- Turns the pinion that lifts a palletizer's mast.
- Datum: the middle of the reducer, distances along the shaft.
- Reducer: hollow shaft, bore 50 mm, from -105 to +105 mm, keyway 14 mm wide. The shaft must be held in it endways.
- Pinion: bore 50 mm, keyway 14 mm, from 149 to 264 mm. Its teeth are the last 50 mm, pitch radius 50 mm, pressure angle 20 degrees.
- Outer bearing: bore 50 mm, from 335 to 387 mm, balls at 354 mm. A loose sleeve fills the gap to the pinion.
- Pinion, sleeve and bearing go on from the outer end.
- The rack loads the teeth with 13.7 kN all the time, and up to 35.9 kN for moments.
- 30 a year; a break would drop the load.

The tooth force is 13.7 / cos 20° = 14.6 kN at 239 mm. Between the reducer's face and the outer bearing it bends the shaft with 14.6 x 134 x 115 / 249 = 0.90 kN m, and 685 N m of torque comes on top. At the pinion's keyway, a 50 mm shaft sees about 100 MPa combined, and some 260 MPa at the short peaks. Tempered 42CrMo4 leaves a good margin for the notch.

The keys set the lengths of their slots. With 3.5 mm of key standing in the hub, the 110 mm key of the pinion bears 82 MPa, and 213 MPa at peak. The reducer's is 180 mm long.

The shaft is turned from bar, 492 mm long. Outside the collar it is 49.98 mm everywhere, so all parts slide on. The collar, 60 mm across and 44 mm long, sits between reducer and pinion. An M16 thread in the reducer end takes a screw and washer that pull the collar against the hub.

The model, in CadQuery:

```python
"""Lift shaft. z = 0 is the middle of the reducer."""

import cadquery as cq

DOWN = (0, 0, -1)
BEVEL_77_SIDE = 102
HUB_OUT = 3
KEYS = {25: (8, 7, 4, 3.3), 28: (8, 7, 4, 3.3), 50: (14, 9, 5.5, 3.8)}  # DIN 6885 by shaft: width, height, depth in the shaft and in the hub
FIT = 0.02
END_TAP = 2.4
THICK = 20
LIFT_W = 50
LIFT_HUB_L = 65
GUIDE_W = 190
TOWER_Y = GUIDE_W / 2
Z_RACK_Y = -22
Z_DRIVE_Y = TOWER_Y + THICK + BEVEL_77_SIDE
HUB_77 = BEVEL_77_SIDE + HUB_OUT
LIFT_D = 50
LIFT_COLLAR_D = 60
LIFT_HUB_KEY = 180
LIFT_KEY = 110
LIFT_FRONT = -171
LIFT_FACE = Z_DRIVE_Y - Z_RACK_Y + LIFT_W / 2  # from the middle of the reducer to the front of the pinion
LIFT_SHOULDER = LIFT_FACE - LIFT_W - LIFT_HUB_L
LIFT_KEYS = [(0, LIFT_HUB_KEY), ((LIFT_SHOULDER + LIFT_FACE) / 2, LIFT_KEY)]


def shaft_keyway(d, z, length):
    width, _, deep, _ = KEYS[d]
    return cq.Workplane("YZ", origin=(d / 2 - deep, 0, z)).slot2D(length, width, 90).extrude(deep)


def tapped_end(m, z, way):
    """A blind hole for an end screw."""
    end = cq.Plane(origin=(0, 0, z), xDir=(1, 0, 0), normal=way)
    return cq.Workplane(end).circle(m / 2).extrude(-END_TAP * m)


def break_ends(part, size):
    return part.faces("<Z or >Z").edges().chamfer(size)


shaft = (
    cq.Workplane("XY", origin=(0, 0, 1 - HUB_77))
    .circle((LIFT_D - FIT) / 2)
    .extrude(Z_DRIVE_Y - LIFT_FRONT + HUB_77 - 1)
)
collar = (
    cq.Workplane("XY", origin=(0, 0, HUB_77))
    .circle(LIFT_COLLAR_D / 2)
    .extrude(LIFT_SHOULDER - HUB_77)
)
shaft = break_ends(shaft.union(collar), 1)
for z, length in LIFT_KEYS:
    shaft = shaft.cut(shaft_keyway(LIFT_D, z, length))
shaft = shaft.cut(tapped_end(16, 1 - HUB_77, DOWN))

result = shaft
```
